Customers bolt their grippers to this part, at the very end of a 35 kg robot arm.

Its front must follow ISO 9409-1-63-4-M6 and allow centring either outside on 80 h8 or inside on 40 H7. The front face lies 14 mm ahead of the last reducer's output face, which is the datum. That output is a disc 60 across, with eight M4 threads, 10 deep, on a 52 circle, the first at 22.5°. The disc's rim stands free for more than 3 mm, so you can centre on it.

A soft guard surrounds the part with an opening 88 across and must not rub.

The joint turns with 100 N m at peak, and a brake stop of the wrist can bend the connection with 280 N m. Tools are changed often, so threads and centring edges must last. Plan for 300 a year.

Frequent tool changes rule out soft threads, so the flange is turned from 42CrMo4 bar, supplied at about 30 HRC. Its centring land is ground, and the part is blackened.

At the back a bore 60 across and 3 deep slips over the output disc and centres the flange. At the front are the 80 land, 8 long, and a 40 recess, 6 deep. Behind the land a collar of 84 stays 2 clear of the guard.

Eight M4 screws of class 12.9 enter from the front, with heads 2 below the face, so the tool sits flat. At about 6.5 kN each and a friction of 0.15 they hold 8 × 6,500 × 0.15 × 0.026 = 203 N m, twice the peak. Bending of 280 N m pulls at the worst screw with 280 / (4 × 0.026) = 2,700 N. That is less than its preload, so the joint stays closed and the screw itself takes only a part of it.

Four M6 threads and a 6 mm dowel hole complete the standard's pattern.

The part in build123d (millimetres):

```python
"""Tool flange. Its axis is z, which runs out towards the tool. The reducer's output face, the datum, lies at z = 86 and the front face at z = 100."""

import math
from functools import cache
from typing import NamedTuple
from build123d import *

X = Vector(1, 0, 0)
Y = Vector(0, 1, 0)
PITCH = {3: 0.5, 4: 0.7, 5: 0.8, 6: 1, 8: 1.25, 10: 1.5, 12: 1.75, 16: 2, 20: 2.5}
TAP_DRILL = {3: 2.5, 4: 3.3, 5: 4.2, 6: 5, 8: 6.8, 10: 8.5, 12: 10.2, 16: 14, 20: 17.5}
CLEARANCE = {3: 3.4, 4: 4.5, 5: 5.5, 6: 6.6, 8: 9, 10: 11, 12: 13.5, 16: 17.5, 20: 22}
COUNTERBORE = {4: 8, 5: 10, 6: 11, 8: 15, 10: 18, 12: 20, 16: 26, 20: 36}
WASHER = {5: (5.3, 10, 1), 6: (6.4, 12, 1.6), 10: (10.5, 20, 2), 12: (13, 24, 2.5)}  # bore, across, thick
LEAD_IN = 0.5  # chamfer of every seat, spigot and shaft end
TIGHT = 0.02


def at(point, way, x=None):
    """The place at a point whose z runs along a way."""
    return Plane(Vector(point), x_dir=x, z_dir=way).location


def polar(r, angle):
    return r * math.cos(math.radians(angle)), r * math.sin(math.radians(angle))


def spots(place, points):
    return tuple(place * Pos(*p) for p in points)


def circle_of(place, across, count, first=0):
    return spots(place, [polar(across / 2, first + 360 * k / count) for k in range(count)])


def lifted(places, by):
    return tuple(p * Pos(0, 0, by) for p in places)


def reversed_at(places, by=0):
    return tuple(p * Pos(0, 0, by) * Rot(180, 0, 0) for p in places)


def seen_from(place, places):
    return tuple(place.inverse() * p for p in places)


def eased(profile, lead=LEAD_IN):
    """A profile of (r, z), anticlockwise, with a chamfer on each square outside corner."""
    out = []
    for a, b, c in zip([profile[-1], *profile], profile, [*profile[1:], profile[0]]):
        before, after = Vector(b) - Vector(a), Vector(c) - Vector(b)
        if b[0] > 0 and min(before.length, after.length) > 1.4 * lead and before.normalized().cross(after.normalized()).Z > 0.99:
            out += [(p.X, p.Y) for p in (Vector(b) - before.normalized() * lead, Vector(b) + after.normalized() * lead)]
        else:
            out.append(b)
    return out


def stepped(outside, inside=()):
    """The profile of a round piece from its steps (across, from, to), both lists in rising z."""
    outer = [(d / 2, z) for d, *ends in outside for z in ends]
    inner = [(d / 2, z) for d, *ends in inside or [(0, outside[0][1], outside[-1][2])] for z in ends]
    points = outer + inner[::-1]
    return [p for p, q in zip(points, points[1:] + points[:1]) if p != q]


def polygon(points, plane=Plane.XY):
    return Face(Wire.make_polygon([plane.from_local_coords(p) for p in points]))


def half_section(profile):
    return polygon(profile, Plane.XZ)


def round_body(profile, place=Location()):
    return Solid.revolve(half_section(profile), 360, Axis.Z).moved(place)


class Holes(NamedTuple):
    """Like holes. Each place is a mouth, its z out of the work; sink is a counterbore or spot face above it (across, high)."""
    places: tuple
    d: float
    depth: float
    kind: str = "drill"  # or "tap", "ream"
    through: bool = False
    sink: tuple = ()
    rise: float = 0  # of the sink's floor towards its wall, if a pointed drill makes it

    @property
    def core(self):
        return {"drill": self.d, "ream": round(self.d) - (0.2 if self.d < 13 else 0.25), "tap": TAP_DRILL.get(self.d)}[self.kind]

    @property
    def drilled(self):
        """How deep the drill's full diameter goes."""
        return self.depth + {"drill": 0, "ream": 0.5, "tap": round(2 * PITCH.get(self.d, 1), 1)}[self.kind] * (not self.through)

    def cutters(self):
        core = self.core / 2
        tip = [(0, -self.depth)] if self.through else [(0, -self.drilled - core * math.tan(math.radians(20))), (core, -self.drilled), (core, -self.depth)]
        top = [(self.sink[0] / 2, self.rise), (self.sink[0] / 2, self.sink[1]), (0, self.sink[1])] if self.sink else [(0, 0)]
        profile = [*tip, (self.d / 2, -self.depth), (self.d / 2, 0), *top]
        cutter = round_body([p for p, q in zip(profile, profile[1:] + [None]) if p != q])
        return [cutter.moved(p) for p in self.places]

    def within(self, place):
        return self._replace(places=seen_from(place, self.places))

    def threads(self):
        return [{"male": False, "d": self.d, "pitch": PITCH[self.d], "from": list(p.position), "to": list((p * Pos(0, 0, -self.depth)).position)} for p in self.places]


class Screws(NamedTuple):
    """Like screws. Each place lies on the face that is tapped, its z towards the head, which bears grip above it."""
    places: tuple
    size: int
    length: int
    grip: float
    standard: str = "ISO4762"

    @property
    def heads(self):
        return lifted(self.places, self.grip)

    def tapped(self, through=0, deep=0):
        """through: the wall that the holes pass. deep: for a set of which only some holes break through."""
        return Holes(self.places, self.size, through or deep or math.ceil(self.length - self.grip + 1.5 * PITCH[self.size]), "tap", bool(through))

    def clear(self, sunk=0, wall=0):
        """The holes in the piece under the heads, which is wall thick if others lie below it."""
        return Holes(self.heads, CLEARANCE[self.size], wall or self.grip, through=True, sink=(COUNTERBORE[self.size], sunk) if sunk else ())

    def under_washers(self, sunk):
        """The holes, with a spot face for each washer."""
        _, across, thick = WASHER[self.size]
        return Holes(lifted(self.heads, -thick), CLEARANCE[self.size], self.grip - thick, through=True, sink=(across + 2, sunk))


class Reducer(NamedTuple):
    """A two-stage cycloidal reducer: its case bears on z = 0, its carrier's face lies at out. Pairs are (across, long); bolts (circle, size, count)."""
    name: str
    flange: tuple
    pilot: tuple
    nose: int
    carrier: int
    out: int
    case_bolts: tuple
    carrier_bolts: tuple
    bore: int
    grams: tuple

    def on_carrier(self, place):
        across, _, count = self.carrier_bolts
        return circle_of(place * Pos(0, 0, self.out), across, count, 180 / count)

    def pin(self, place):
        """Not used here: a place between two of the carrier's screws, for a locating pin that larger reducers have. Its x points away from the axis."""
        return reversed_at([place * Pos(self.carrier_bolts[0] / 2, 0, self.out)])


def cutters(features):
    return [solid for feature in features for solid in feature.cutters()]


FLANGE_OUT = 100
J6_REDUCER = Reducer("sealed cycloidal reducer with its own output bearing, size 80, 85:1, 78 Nm, tilting moment 280 Nm, greased for life", (80, 32), (60, 4), 80, 60, 42, (70, 5, 8), (52, 4, 8), 0, (700, 700, 40))
HOUSING_X = (-36, 44)
SPINDLE_AT = at((0, 0, 0), X, Y)
J6_AT = SPINDLE_AT * Pos(0, 0, HOUSING_X[1])
J6_CARRIER_SCREWS, J6_OUT = Screws(J6_REDUCER.on_carrier(J6_AT), 4, 16, 8), HOUSING_X[1] + J6_REDUCER.out
TOOL_CIRCLE, TOOL_LAND, TOOL_RECESS, TOOL_COLLAR = 63, 80 - TIGHT, 40, 84
TOOL_FLANGE = stepped([(TOOL_COLLAR, J6_OUT - 3, FLANGE_OUT - 8), (TOOL_LAND, FLANGE_OUT - 8, FLANGE_OUT)], [(J6_REDUCER.carrier, J6_OUT - 3, J6_OUT), (0, J6_OUT, FLANGE_OUT - 6), (TOOL_RECESS, FLANGE_OUT - 6, FLANGE_OUT)])


def dowel_holes(places, across, depth, pressed=True):
    return Holes(tuple(places), round(across - TIGHT * pressed, 2), depth, "ream")


def turned(profile, features=()):
    with BuildPart() as piece:
        revolve(half_section(eased(profile)), Axis.Z)
        if features:
            add(cutters(features), mode=Mode.SUBTRACT)
    return piece.part


TOOL_FLANGE_CUTS = [J6_CARRIER_SCREWS.clear(FLANGE_OUT - J6_OUT - J6_CARRIER_SCREWS.grip).within(SPINDLE_AT), Holes(circle_of(Pos(0, 0, FLANGE_OUT), TOOL_CIRCLE, 4, 45), 6, 10, "tap"), dowel_holes([Pos(0, TOOL_CIRCLE / 2, FLANGE_OUT)], 6, 6, False)]


@cache
def make_tool_flange():
    return turned(TOOL_FLANGE, TOOL_FLANGE_CUTS)


result = make_tool_flange()
```
